A robot's gearbox has to be held upright on its base plate, pushed in from above by hand and removable. Design the holder; 40,000 a year. x is from the robot's middle, y from the axle, z from the floor.

Gearbox: x 49.3 to 63, y ±10, top at z 62, round bottom of radius 10 about z 35.5. Pads 0.3 high stand on its faces, within y ±3.1 on the inner one and ±5.5 on the outer. Its motor leaves the inner face above z 50.5, up to y ±12.4 and as far out as x 54.6.

Plate: a socket at x 47 to 59.7, y ±12.45, z 17 to 25, narrowing downward by 0.5 degrees, with side notches to y ±13.8 at x 57.3 to 59.7. The skirt outside it is lowered to z 23.4. The battery bay's end wall stands at x 47, with its roof at z 33 to 35.5 and a groove below the roof, 4.8 wide and 1 deep. The bay also has walls fore and aft of the holder, at y ±12.45, which reach out to x 49.4 in front and 56.3 behind. Above z 25 all three walls lean away from the holder by 1 degree.

The tyre begins at x 66.5; a 6.6 mm hub turns at z 35. The wheel twists the gearbox with 0.18 N m, and the robot's weight pushes the wheel up with as much as 4 N at x 70.5. One side core is allowed.

Two joints are needed: one to the plate that stays, and one to the gearbox that a hand can open. I mould the holder in ABS as an open cradle.

Its foot wedges into the narrowing socket on crush ribs that are squeezed by 0.04 mm, so they grip only as it comes home. A tongue on the inner side snaps its barb under the bay's roof. Once the gearbox is in, it stands behind the tongue and locks it. Four pads bear on the bay level with its roof, well above the foot: two resist the 0.18 N m, and two keep the wheel upright.

The gearbox has 0.1 mm of room at its faces and is gripped by more crush ribs. Two arms, thinned from outside to 1 mm, carry four hooks that reach 1.3 mm over its top. The other walls stop at z 49.4, below the motor. A mouth of 8.4 mm radius lets the hub turn.

Blades from below form the hooks, and the side core forms the barb and pads. The snap sets the size of arms and hooks: bent by 1.3 mm over their free 12.6 mm, the arms are strained by 1.5 × 1 × 1.3 / 12.6² = 1.2%, and ABS bears about 2%. Arms as thick as the wall below them, 1.85 mm, with hooks that reach 2 mm, would be strained by 1.5 × 1.85 × 2 / 12.6² = 3.5%. The snap of the arms is to be tested.

CAD program (FreeCAD, mm):

```python
"""Motor clip."""

import math
import FreeCAD as App
import Part
from FreeCAD import Vector

DRAFT = 1.0
FINE_DRAFT = 0.5
SIDES = (1, -1)
CRUSH, CRUSH_R, CRUSH_L, CRUSH_POINT = 0.04, 0.6, 3.4, 1.2  # a crush rib: how far it is squeezed, its radius, length and lead-in
TYRE_D = 70.0
TRACK = 141.0
AXLE_Z = TYRE_D / 2
EDGE_R = 0.4
CUTOUT_X = 62.7
SKIRT_T = 3.0
ROOF_Z = 35.5
CEILING_Z = 33.0
PARTING_Z = 25.0
BAY_STEP = 12.45
BAY_NARROW = 47.0
BOX_X = 49.3
BOX_W = 20.0
BOX_L = 36.5
BOX_T = 13.7
SEAM = 6.8
BOX_ARC_Y = 0.5
BOX_TOP = BOX_ARC_Y - BOX_W / 2 + BOX_L
PAD_H = 0.3
CLIP_IN, CLIP_OUT, CLIP_HALF, CLIP_ROOM = 47.15, 64.9, 12.3, 10.45
CLIP_FOOT_Z, CLIP_SEAT_Z, CLIP_WALL_Z, CLIP_SLIT_Z, CLIP_TOP = 17.2, 23.4, 49.4, 47.0, 63.8
CLIP_ARM, CLIP_HOOK_W, CLIP_HOOK_Y = (54.7, 61.4), 1.8, 7.95
CLIP_ARM_T, CLIP_HOOK_TIP = 1.0, 8.7  # thin arms and short hooks, so that the snap strains them by only 1.2%
CLIP_RIB, CLIP_RIB_Y, CLIP_RIB_Z = (57.6, 59.2), 13.6, 39.5
CLIP_SLOT_W, CLIP_MOUTH_R, CLIP_CORNERS = 6.4, 8.4, (0.7, 2.4)
CLIP_PLAY, CLIP_SNAP_PLAY, CLIP_PAD_Y, CLIP_PAD_X = 0.1, 0.05, (8.0, 9.2), (47.9, 48.9)
GRIP_X, GRIP_Y, GRIP_Z, CRADLE_RIB_ANGLE = (52.4, 62.2), (6.8, 9.1), 27.2, 35.0  # ribs that grip the gearbox
TONGUE_W, TONGUE_NOSE_X, TONGUE_TOP = 4.2, 45.4, 40.5
TONGUE_ROOT_Z, TONGUE_BARB_X, TONGUE_BARB_Z = 20.0, 46.1, 29.2
TONGUE_BARB_PLAY = 0.25  # under the roof; the barb tips up while the tongue is bent back


def polar(r, degrees):
    return r * math.cos(math.radians(degrees)), r * math.sin(math.radians(degrees))


def lean(rise, angle=FINE_DRAFT):
    return abs(rise) * math.tan(math.radians(angle))


def polygon(points):
    return Part.Face(Part.makePolygon(points + points[:1]))


def drafted(points, z0, z1, angle=DRAFT):
    """A counterclockwise convex outline extruded from height z0 to z1; its walls lean in by the angle on the way, or out if that is negative."""
    inset = lean(z1 - z0, angle)
    low, high = [], []
    for a, b, c in zip(points[-1:] + points[:-1], points, points[1:] + points[:1]):
        m = Vector(a[1] - b[1], b[0] - a[0], 0).normalize()
        n = Vector(b[1] - c[1], c[0] - b[0], 0).normalize()
        low.append(Vector(b[0], b[1], z0))
        high.append(Vector(b[0], b[1], z1) + (m + n) * (inset / (1 + m.dot(n))))
    walls = [polygon([low[i - 1], low[i], high[i], high[i - 1]]) for i in range(len(points))]
    return Part.makeSolid(Part.makeShell(walls + [polygon(low), polygon(high)]))


def rectangle(x0, x1, y0, y1):
    y0, y1 = sorted((y0, y1))
    return [(x0, y0), (x1, y0), (x1, y1), (x0, y1)]


def along_x(points, x0, x1):
    """An outline in y and z, extruded from x0 to x1."""
    return polygon([Vector(x0, y, z) for y, z in points]).extrude(Vector(x1 - x0, 0, 0))


def along_y(points, y0, y1):
    """An outline in x and z, extruded from y0 to y1."""
    return polygon([Vector(x, y0, z) for x, z in points]).extrude(Vector(0, y1 - y0, 0))


def keyhole(radius, end, x0, x1):
    """A round end about the cradle's axis, with flanks that open toward the height end, extruded from x0 to x1."""
    near, drop = polar(radius, DRAFT)
    z = CRADLE_Z - drop
    far = near + lean(end - z, DRAFT)
    left, right = Vector(x0, -near, z), Vector(x0, near, z)
    arc = Part.Arc(left, Vector(x0, 0, CRADLE_Z - radius), right).toShape()
    flanks = Part.makePolygon([right, Vector(x0, far, end), Vector(x0, -far, end), left])
    return Part.Face(Part.Wire([arc] + flanks.Edges)).extrude(Vector(x1 - x0, 0, 0))


def crush_rib(place, z0, z1):
    """A round rib that lies half sunk in a wall, from height z0 to its pointed end at z1."""
    shoulder = z1 - CRUSH_POINT
    rib = Part.makeCylinder(CRUSH_R, shoulder - z0, Vector(*place, z0))
    return rib.fuse(Part.makeCone(CRUSH_R, CRUSH_R / 3, CRUSH_POINT, Vector(*place, shoulder)))


CRADLE_Z = AXLE_Z + BOX_ARC_Y
CLIP_HOOK_Z = AXLE_Z + BOX_TOP + CLIP_SNAP_PLAY
TONGUE_HEAD_Z = ROOF_Z + CLIP_SNAP_PLAY


def clip_block():
    """The clip's plan with its round corners, drafted from foot to top."""
    inner, outer = CLIP_CORNERS
    corners = [
        (CLIP_OUT - outer, CLIP_HALF - outer, outer),
        (CLIP_IN + inner, CLIP_HALF - inner, inner),
        (CLIP_IN + inner, inner - CLIP_HALF, inner),
        (CLIP_OUT - outer, outer - CLIP_HALF, outer),
    ]
    faces, rims = [], []
    for z in (CLIP_FOOT_Z, CLIP_TOP):
        # Start, middle and end of each corner's arc
        arcs = [
            [Vector(x, y, z) + Vector(*polar(radius - lean(z - CLIP_FOOT_Z), 90 * i + turn), 0) for turn in (0, 45, 90)]
            for i, (x, y, radius) in enumerate(corners)
        ]
        edges = []
        for i, arc in enumerate(arcs):
            edges.append(Part.LineSegment(arcs[i - 1][2], arc[0]).toShape())
            edges.append(Part.Arc(*arc).toShape())
        faces.append(Part.Face(Part.Wire(edges)))
        rims.append(arcs)
    low, high = rims
    for i, (x, y, radius) in enumerate(corners):
        faces.append(polygon([low[i - 1][2], low[i][0], high[i][0], high[i - 1][2]]))
        side = Part.LineSegment(low[i][0], high[i][0]).toShape()
        faces.append(side.revolve(Vector(x, y, 0), Vector(0, 0, 1), 90))
    return Part.makeSolid(Part.makeShell(faces))


def clip_cores():
    """What the lower steel takes out of a motor clip: the ways under its hooks, and all below its cradle."""
    cores = drafted(rectangle(BOX_X - 0.3, CLIP_OUT + 1, -CLIP_ROOM, CLIP_ROOM), CLIP_FOOT_Z, CRADLE_Z, FINE_DRAFT)
    cores = cores.cut(Part.makeCylinder(CRADLE_Z - CLIP_SEAT_Z, TRACK, Vector(0, 0, CRADLE_Z), Vector(1, 0, 0)))
    parts = []
    for way in SIDES:
        room = rectangle(BOX_X - 0.6, BOX_X + BOX_T + 0.4, way * (CLIP_HOOK_Y - 0.4), way * CLIP_ROOM)
        parts.append(drafted(room, CLIP_FOOT_Z, CLIP_HOOK_Z, FINE_DRAFT))
    below = rectangle(CUTOUT_X - SKIRT_T - CLIP_PLAY, CLIP_OUT + 1, -CLIP_RIB_Y - 1, CLIP_RIB_Y + 1)
    parts.append(drafted(below, CLIP_SEAT_Z + 0.02, CLIP_FOOT_Z, -FINE_DRAFT))
    return cores.multiFuse(parts).removeSplitter()


def tongue_slot():
    """The gap in the clip's inner wall and cradle in which its tongue stands."""
    return drafted(rectangle(CLIP_IN - 1, BOX_X + 0.8, -CLIP_SLOT_W / 2, CLIP_SLOT_W / 2), TONGUE_ROOT_Z, CLIP_TOP, -FINE_DRAFT)


def clip_tongue():
    """The latch of a clip: its barb snaps under the bay's roof and its head lies over it. The gearbox, once in, locks it from behind."""
    face, ledge = CLIP_IN + 0.5, CEILING_Z - TONGUE_BARB_PLAY
    head = [(face, TONGUE_HEAD_Z), (TONGUE_NOSE_X, TONGUE_HEAD_Z), (TONGUE_NOSE_X, TONGUE_HEAD_Z + 0.6), (BAY_NARROW, TONGUE_TOP), (face, TONGUE_TOP)]
    barb = [(face, TONGUE_BARB_Z - 1), (TONGUE_BARB_X, ledge - 0.6), (TONGUE_BARB_X, ledge), (face, ledge)]
    tongue = drafted(rectangle(CLIP_IN, BOX_X - PAD_H, -CLIP_SLOT_W, CLIP_SLOT_W), CLIP_FOOT_Z, TONGUE_TOP, FINE_DRAFT)
    tongue = tongue.multiFuse([along_y(side, -CLIP_SLOT_W, CLIP_SLOT_W) for side in (head, barb)]).removeSplitter()
    return tongue.common(drafted(rectangle(0, TRACK, -TONGUE_W / 2 - 0.1, TONGUE_W / 2 + 0.1), TONGUE_ROOT_Z - 0.5, CLIP_TOP, FINE_DRAFT))


GRIP_FACES = (BOX_X - CRUSH_R + CRUSH, BOX_X + BOX_T + CRUSH_R - CRUSH)


def upper_grip_ribs():
    """Crush ribs at the top of the walls, which hold the gearbox by its two faces and its two flanks."""
    flanks = (BOX_W / 2, BOX_W / 2 - 0.03 - lean(GRIP_X[1] - BOX_X - SEAM))
    places = [(x, GRIP_Y[1]) for x in GRIP_FACES] + [(x, y + CRUSH_R - CRUSH) for x, y in zip(GRIP_X, flanks)]
    return [crush_rib((x, way * y), CLIP_WALL_Z - CRUSH_L, CLIP_WALL_Z) for x, y in places for way in SIDES]


def lower_grip_ribs():
    """Crush ribs on both faces of the gearbox's round end, and two in the cradle that centre it."""
    y, z = polar(BOX_W / 2 + CRUSH_R - CRUSH, CRADLE_RIB_ANGLE - 90)
    seat = [Part.makeCylinder(CRUSH_R, CRUSH_L, Vector(GRIP_X[0] - CRUSH_L / 2, way * y, CRADLE_Z + z), Vector(1, 0, 0)) for way in SIDES]
    return seat + [crush_rib((x, way * GRIP_Y[0]), GRIP_Z, GRIP_Z + CRUSH_L) for x in GRIP_FACES for way in SIDES]


def foot_ribs():
    """Crush ribs that wedge the clip's foot in its socket: on the bay's wall, on the skirt, and fore and aft."""
    inset = CRUSH_R - CRUSH + lean(PARTING_Z - CLIP_FOOT_Z)
    wall = (CLIP_ROOM + CLIP_HALF) / 2
    places = [(BAY_NARROW + inset, sum(CLIP_PAD_Y) / 2), (CUTOUT_X - SKIRT_T - inset, wall), (CLIP_ARM[0], BAY_STEP - inset)]
    return [crush_rib((x, way * y), CLIP_FOOT_Z, CLIP_FOOT_Z + CRUSH_L) for x, y in places for way in SIDES]


def clip_pads():
    """Pads that press on the bay level with its roof: two keep the wheel upright, two take the drive's torque."""
    def pad(back, wall, way):
        crest = [(wall + way * (lean(z - PARTING_Z, DRAFT) + CRUSH), z) for z in (CEILING_Z, ROOF_Z - EDGE_R)]
        return [(back, TONGUE_BARB_Z), *crest, (back, ROOF_Z - EDGE_R)]

    side = along_x(pad(CLIP_HALF - 0.5, BAY_STEP, 1), *CLIP_PAD_X)
    front = along_y(pad(CLIP_IN + 0.5, BAY_NARROW, -1), *CLIP_PAD_Y)
    return [side, front] + [p.mirror(Vector(0, 0, 0), Vector(0, 1, 0)) for p in (side, front)]


def make_motor_clip():
    height = Part.makeBox(TRACK, 40, CLIP_WALL_Z - CLIP_FOOT_Z, Vector(0, -20, CLIP_FOOT_Z))
    height = height.cut(drafted(rectangle(CLIP_ARM[0] - 1.4, CLIP_ARM[0], -21, 21), CLIP_SLIT_Z, CLIP_TOP, -FINE_DRAFT))
    half = CLIP_ROOM + CLIP_ARM_T - lean(CLIP_SLIT_Z - CLIP_FOOT_Z)  # the arms are thinned from outside
    height = height.fuse(drafted(rectangle(*CLIP_ARM, -half, half), CLIP_SLIT_Z, CLIP_TOP, FINE_DRAFT)).removeSplitter()

    room = rectangle(BOX_X - CLIP_PLAY, BOX_X + BOX_T + CLIP_PLAY, 0.25 - CLIP_HOOK_Y, CLIP_HOOK_Y - 0.25)
    pocket = drafted(room, CLIP_SEAT_Z + 1, CLIP_TOP + 1, -FINE_DRAFT)
    pocket = pocket.common(keyhole(BOX_W / 2 + CLIP_PLAY, CLIP_TOP + 2, 0, TRACK))

    clip = clip_block().common(height)

    # Two hooks with a lead-in on each arm
    gap = Part.makeBox(
        CLIP_ARM[1] - CLIP_ARM[0] - 2 * (CLIP_HOOK_W + 0.1), BOX_W + 0.12, CLIP_TOP - CLIP_HOOK_Z + 2,
        Vector(CLIP_ARM[0] + CLIP_HOOK_W + 0.1, -BOX_W / 2 - 0.06, CLIP_HOOK_Z - 1),
    )
    clip = clip.cut(gap)
    lead = [(CLIP_HOOK_TIP, CLIP_HOOK_Z - 1), (CLIP_HOOK_TIP, CLIP_HOOK_Z + 0.5), (BOX_W / 2, CLIP_TOP), (BOX_W / 2, CLIP_TOP + 1)]
    clip = clip.cut(along_x(lead + [(-y, z) for y, z in reversed(lead)], 0, TRACK))

    # Guide ribs: wedge-shaped, and sloped at the top
    wedge = [(CLIP_RIB[1] + 0.4, CLIP_HALF - 0.5), (CLIP_RIB[1] - 0.5, CLIP_RIB_Y), (CLIP_RIB[0] + 0.5, CLIP_RIB_Y), (CLIP_RIB[0] - 0.4, CLIP_HALF - 0.5)]
    guide = drafted(wedge, CLIP_FOOT_Z, CLIP_RIB_Z + 1, FINE_DRAFT)
    slope = [(CLIP_RIB_Y, CLIP_RIB_Z - 1.5), (CLIP_RIB_Y, CLIP_RIB_Z + 1), (CLIP_HALF - 0.5, CLIP_RIB_Z + 1)]
    guide = guide.cut(along_x(slope, 0, TRACK))
    clip = clip.multiFuse([guide, guide.mirror(Vector(0, 0, 0), Vector(0, 1, 0))]).removeSplitter()

    clip = clip.cut(pocket).cut(clip_cores())
    clip = clip.multiFuse(upper_grip_ribs() + lower_grip_ribs()).removeSplitter()

    # Mouth for the wheel's hub
    clip = clip.cut(keyhole(CLIP_MOUTH_R, CLIP_TOP, BOX_X + BOX_T - 1, TRACK))

    # Latch, and what wedges the clip in the plate
    clip = clip.cut(tongue_slot())
    return clip.multiFuse([clip_tongue(), *clip_pads(), *foot_ribs()]).removeSplitter()


result = make_motor_clip()
Part.show(result)
```
